- 1,600 a year, two per gripper: the sliding jaw that carries a finger.
- Datum: guide floor for height, gripper centre for X; jaw open, closing 5 inward.
- Guide, hard anodised aluminium: slot 26 wide and 9 high, ending at X 3 with R10 corners; above it a neck 16 wide, to height 19. The body ends at X 50.
- Finger: seat at height 20; M6 at X 32 and 45, 10 mm sleeves 3 deep. 700 N at 90 mm, 1,400 N upward.
- Driving wedge: slope 5 in 12, height 9 to 17.2, sinking 12. Hook 10 wide, 3.94 thick, edges chamfered 0.8, on a neck of 4. At height 17.2 the wedge's core reaches X 6.5, and the hook spans X 10.8 to 15.1. The wedge enters from above.
- Lid: underside at 17.6, out to X 19.5.
- Switch cam: 9.8 wide, 5.2 high, X 34 to the outer end; M3 at X 53.5, from below.

An inverted T fills the guide: foot 25.6 wide, stem 15.92, with 0.08 mm of play in height and across the stem. The foot's sides stay 0.2 clear, so the stem alone locates the jaw sideways.

The 1,400 N pull bears under the guide's lips on about 35 x 7 mm, 5.7 MPa on average. A 90 mm finger loads the foot's ends far more, so I use 16MnCr5, case-hardened and ground where it runs.

The inner end slopes with the wedge and holds a T-slot. Its chamber is 10.4 wide, which leaves 2.76 mm of wall each side. It is broached with R0.8 corners, because sharp ones would start cracks in hardened steel. A 0.8 funnel at the top catches the hook in assembly.

Inside X 25 the top steps down to height 17.2 and passes under the lid. Closed, the step stops 0.5 short of the lid's edge.

A groove 10 wide and 5.5 deep underneath takes the cam. The same piece, turned round, serves the other side.

The model, in FreeCAD:

```python
"""Base jaw. The right jaw, open; the left one is the same piece turned half round about the upright axis at the gripper's centre.

X is zero at the gripper's centre. The guide's floor lies at Z 35, so heights above it are Z less 35."""

import math
import FreeCAD as App
import Part
from FreeCAD import Vector

M3 = (3, 0.5, 2.5)
M6 = (6, 1, 5)
DRILL_POINT = 140
FLAT = 180
EDGE = 0.3  # edge break, and lead-in of holes
LEAD = 0.5  # lead-in of the jaw
JAW_STROKE, PISTON_STROKE = 5, 12
SLOPE = JAW_STROKE / PISTON_STROKE
RAMP = math.degrees(math.atan(SLOPE))
FLOOR_Z, FOOT_W, STEM_W = 35, 26, 16
FOOT_H, GUIDE_PLAY, FOOT_GAP = 9, 0.08, 0.2  # the hard anodising takes up 0.025 of the play
FOOT_END, FOOT_R = 3, 10  # the foot's slot comes from each end, and stops this far from the gripper's centre, with corners of this radius
ROOT_R = 0.8  # at the root of the jaw's stem; the slot's lips are chamfered by as much
WEDGE_TOP = 52.2
HOOK_W = 10
NECK_W = 4
RAMP_X = 7  # the jaw's slanted end at the wedge's top
LIP_T, HOOK_T = 3.5, 4  # square to the ramp
HOOK_GAP = 0.2
NECK_GAP = 0.5
HOOK_R = 0.8  # in the corners of the hook's chamber; the hook is chamfered by as much
MOUTH = 0.8  # lead-in round the top of that chamber
HOOK_SLOT_W, NECK_SLOT_W = HOOK_W + 2 * HOOK_GAP, NECK_W + 2 * NECK_GAP
JAW_TOP, CAM_W = 55, 10
JAW_END = 60
JAW_STEP_X, STEP_R = 25, 0.5  # from here inward the jaw runs under the cover plate
FINGER_X = (32, 45)  # M6 with 10 H7 bores for centring sleeves
SLEEVE_D, SLEEVE_DEPTH, FINGER_THREAD, FINGER_DRILL = 10, 3, 11, 12.5
CAM_GROOVE_H, CAM_GROOVE_X = 5.5, 29  # keeps the cam's tail and screw out of the switch's range
CAM_GROOVE_R = 0.5  # keeps the quench from cracking the groove; the cam is chamfered by as much
TOE_GAP = 0.5  # between the closed jaw's foot and the end of its slot
JAW_FOOT, JAW_STEM = FOOT_W / 2 - FOOT_GAP, (STEM_W - GUIDE_PLAY) / 2
JAW_SOLE, JAW_INSTEP = FLOOR_Z + GUIDE_PLAY / 2, FLOOR_Z + FOOT_H - GUIDE_PLAY / 2
TOE_X, TOE_R = FOOT_END + JAW_STROKE + TOE_GAP, FOOT_R - FOOT_GAP
CAM_SCREW_X = 53.5
CAM_THREAD = 5.5
CAM_DRILL = 7
TOL = 0.01  # for picking edges by place


def underside(x, z):
    """A face that looks down at height z; its y runs against the gripper's."""
    return App.Placement(Vector(x, 0, z), App.Rotation(Vector(1, 0, 0), 180))


def ramp_x(z, depth=0.0):
    """X at height z of the slanted plane that lies depth behind the right jaw's inner end."""
    return RAMP_X + (WEDGE_TOP - z) * SLOPE + depth / math.cos(math.radians(RAMP))


def ramp_band(near, far, low, high):
    """Corners (x, z) of the strip between two slanted planes."""
    return [(ramp_x(low, near), low), (ramp_x(low, far), low), (ramp_x(high, far), high), (ramp_x(high, near), high)]


def ramp_section(depth, y=0.0, z=WEDGE_TOP):
    """A plane square to the ramp, about a point that lies depth behind the right jaw's inner end."""
    return App.Placement(Vector(ramp_x(z, depth), y, z), App.Rotation(Vector(0, 1, 0), -RAMP))


def prism(points, direction):
    """The polygon through the points, extruded."""
    return Part.Face(Part.makePolygon(points + points[:1])).extrude(direction)


def rounded_block(length, width, radius, height):
    """A block with round upright edges, centred on the z axis, that stands on z = 0."""
    block = Part.makeBox(length, width, height, Vector(-length / 2, -width / 2, 0))
    return block.makeFillet(radius, [e for e in block.Edges if e.BoundBox.ZLength > height / 2])


def funnel(length, width, radius, depth):
    """The room of a 45 degree chamfer that narrows down from a rounded rectangle at z = 0, and the clear room above it."""
    room = rounded_block(length, width, radius, 2 * depth)
    room = room.makeChamfer(depth, [e for e in room.Edges if e.CenterOfMass.z < TOL])
    return room.translated(Vector(0, 0, -depth))


def stepped_hole(*steps, mouth=EDGE, point=DRILL_POINT):
    """The room of a hole that runs down from z = 0: (diameter, depth) steps, a chamfered mouth and a drill's point."""
    outline, top = [(0, 0)], 0
    if mouth:
        outline.append((steps[0][0] / 2 + mouth, 0))
        top = mouth
    for d, depth in steps:
        outline += [(d / 2, -top), (d / 2, -depth)]
        top = depth
    outline.append((0, -top - steps[-1][0] / 2 * math.tan(math.radians(FLAT - point) / 2)))
    points = [Vector(x, 0, z) for x, z in outline]
    face = Part.Face(Part.makePolygon(points + points[:1]))
    return face.revolve(Vector(0, 0, 0), Vector(0, 0, 1), 360)


def tapped_hole(thread, depth, drilled, mouth=EDGE):
    return stepped_hole((thread[0], depth), (thread[2], drilled), mouth=mouth)


# Inverted T, stepped down where it runs under the cover plate
side = [(JAW_FOOT, JAW_SOLE), (JAW_FOOT, JAW_INSTEP), (JAW_STEM, JAW_INSTEP), (JAW_STEM, JAW_TOP)]
section = side + [(-y, z) for y, z in reversed(side)]
jaw = prism([Vector(RAMP_X, y, z) for y, z in section], Vector(JAW_END - RAMP_X, 0, 0))
roots = [
    e for e in jaw.Edges
    if e.BoundBox.XLength > 1
    and abs(abs(e.CenterOfMass.y) - JAW_STEM) < TOL
    and abs(e.CenterOfMass.z - JAW_INSTEP) < TOL
]
jaw = jaw.makeFillet(ROOT_R, roots)
corners = [
    e for e in jaw.Edges
    if e.BoundBox.XLength > 1
    and (abs(e.CenterOfMass.y) > JAW_FOOT - TOL or e.CenterOfMass.z > JAW_TOP - TOL)
]
jaw = jaw.makeChamfer(LEAD, corners)

step = Part.makeBox(JAW_STEP_X, 2 * JAW_FOOT, JAW_TOP, Vector(0, -JAW_FOOT, WEDGE_TOP))
step = step.makeFillet(STEP_R, [
    e for e in step.Edges
    if e.CenterOfMass.x > JAW_STEP_X - TOL and e.CenterOfMass.z < WEDGE_TOP + TOL
])
jaw = jaw.cut(step)

# Round corners lead the foot into its slot, and clear the round corners at the slot's end
toe_l, toe_h = TOE_X + TOE_R, FOOT_H + ROOT_R
toe = Part.makeBox(2 * toe_l, FOOT_W, toe_h, Vector(-toe_l, -FOOT_W / 2, FLOOR_Z))
foot = rounded_block(2 * (JAW_END - TOE_X), 2 * JAW_FOOT, TOE_R, toe_h)
jaw = jaw.cut(toe.cut(foot.translated(Vector(JAW_END, 0, FLOOR_Z))))

# Slanted end, and the T-slot for the wedge's hook, with round corners and a funnel at its mouth
for near, far, width in ((-FOOT_W, 0, FOOT_W), (0, LIP_T, NECK_SLOT_W)):
    band = [Vector(x, -width / 2, z) for x, z in ramp_band(near, far, FLOOR_Z, JAW_TOP)]
    jaw = jaw.cut(prism(band, Vector(0, width, 0)))
chamber = ramp_section(LIP_T + HOOK_T / 2)
reach = JAW_TOP - FLOOR_Z
hook_room = rounded_block(HOOK_T, HOOK_SLOT_W, HOOK_R, 2 * reach).translated(Vector(0, 0, -reach))
jaw = jaw.cut(hook_room.transformed(chamber.toMatrix()))
mouth_room = funnel(HOOK_T / math.cos(math.radians(RAMP)) + 2 * MOUTH, HOOK_SLOT_W + 2 * MOUTH, HOOK_R + MOUTH, 1.8 * MOUTH)
jaw = jaw.cut(mouth_room.translated(chamber.Base))

# Lead-ins on the stem's flanks, at the end that enters the guide
for way in (1, -1):
    lead = prism(
        [Vector(LEAD, 0, 0), Vector(0, LEAD, 0), Vector(-LEAD, 0, 0), Vector(0, -LEAD, 0)],
        Vector(0, 0, JAW_TOP - JAW_INSTEP),
    )
    jaw = jaw.cut(lead.transformed(ramp_section(0, way * JAW_STEM, JAW_INSTEP + ROOT_R).toMatrix()))

# Finger fixing
for x in FINGER_X:
    hole = stepped_hole((SLEEVE_D, SLEEVE_DEPTH), (M6[0], FINGER_THREAD), (M6[2], FINGER_DRILL))
    jaw = jaw.cut(hole.translated(Vector(x, 0, JAW_TOP)))

# Groove and thread for the switch cam
round_x = CAM_GROOVE_X + CAM_W / 2
p1 = Vector(JAW_END, -CAM_W / 2, FLOOR_Z)
p2 = Vector(round_x, -CAM_W / 2, FLOOR_Z)
p3 = Vector(CAM_GROOVE_X, 0, FLOOR_Z)
p4 = Vector(round_x, CAM_W / 2, FLOOR_Z)
p5 = Vector(JAW_END, CAM_W / 2, FLOOR_Z)
outline = Part.Wire([
    Part.LineSegment(p1, p2).toShape(),
    Part.Arc(p2, p3, p4).toShape(),
    Part.LineSegment(p4, p5).toShape(),
    Part.LineSegment(p5, p1).toShape(),
])
groove = Part.Face(outline).extrude(Vector(0, 0, CAM_GROOVE_H))
groove = groove.makeFillet(CAM_GROOVE_R, [
    e for e in groove.Edges
    if e.CenterOfMass.z > FLOOR_Z + CAM_GROOVE_H - TOL and e.CenterOfMass.x < JAW_END - TOL
])
jaw = jaw.cut(groove)
cam_hole = tapped_hole(M3, CAM_THREAD, CAM_DRILL, mouth=0)
jaw = jaw.cut(cam_hole.transformed(underside(CAM_SCREW_X, FLOOR_Z + CAM_GROOVE_H).toMatrix()))

result = jaw.removeSplitter()
Part.show(result)
```
